A tendon eye has to be adjustable in its slider, then locked against a 45 N pull along its shank. Please design the piece that locks it.

The slider is acrylic, 10 mm thick. The eye's plain steel shank, 2 mm in diameter, runs through that thickness in a 2.1 mm hole, 13 mm below the slider's top edge. Your piece goes in from the top edge, centred on the thickness, and the shank passes through it. Room: 6 mm in diameter, down to 4 mm below the shank's axis.

The lock is an M2.5 × 3 set screw, turned with a key from the top. It will be slackened often, to trim the line or to free the wearer's fingers. The clamping force must not load the acrylic. Dry indoor use; 20 a year.

To hold 45 N by friction on two sides of the shank, at 0.15 each, the screw must press with 45 / 0.3 = 150 N. Acrylic threads would wear under repeated tightening, so the thread goes into a brass barrel. The screw pushes the shank against the far side of the barrel's own cross hole, and the force stays within the brass.

The barrel is 5 mm in diameter and 8 mm long, turned from free-cutting C360. That leaves about 2.5 mm of acrylic on each side. The 2.1 mm cross hole lies 3 mm from the lower end, so nearly 2 mm of brass remains below it.

The M2.5 thread runs right through, which avoids a blind tapped hole. The set screw sits wholly in its thread, 1 mm below the barrel's top. Both ends are chamfered 0.3 mm.

The part in CadQuery (millimetres):

```python
"""Eye clamp. Its origin is the middle of its lower end, 3 mm below the shank's axis; z points to the slider's top edge."""

import cadquery as cq

HOLE_CHAMFER = 0.3
SET_SCREW_D = 2.5
TENDON_EYE_HOLE_D = 2.1
EYE_CLAMP_D, EYE_CLAMP_L, EYE_CLAMP_BELOW = 5, 8, 3

barrel = (
    cq.Workplane("XY")
    .circle(EYE_CLAMP_D / 2)
    .extrude(EYE_CLAMP_L)
    .edges("%CIRCLE")
    .chamfer(HOLE_CHAMFER)
    .faces(">Z")
    .workplane()
    .hole(SET_SCREW_D)  # M2.5
)
eye_hole = (
    cq.Workplane("XZ", origin=(0, 0, EYE_CLAMP_BELOW))
    .circle(TENDON_EYE_HOLE_D / 2)
    .extrude(EYE_CLAMP_D, both=True)
)

result = barrel.cut(eye_hole)
```
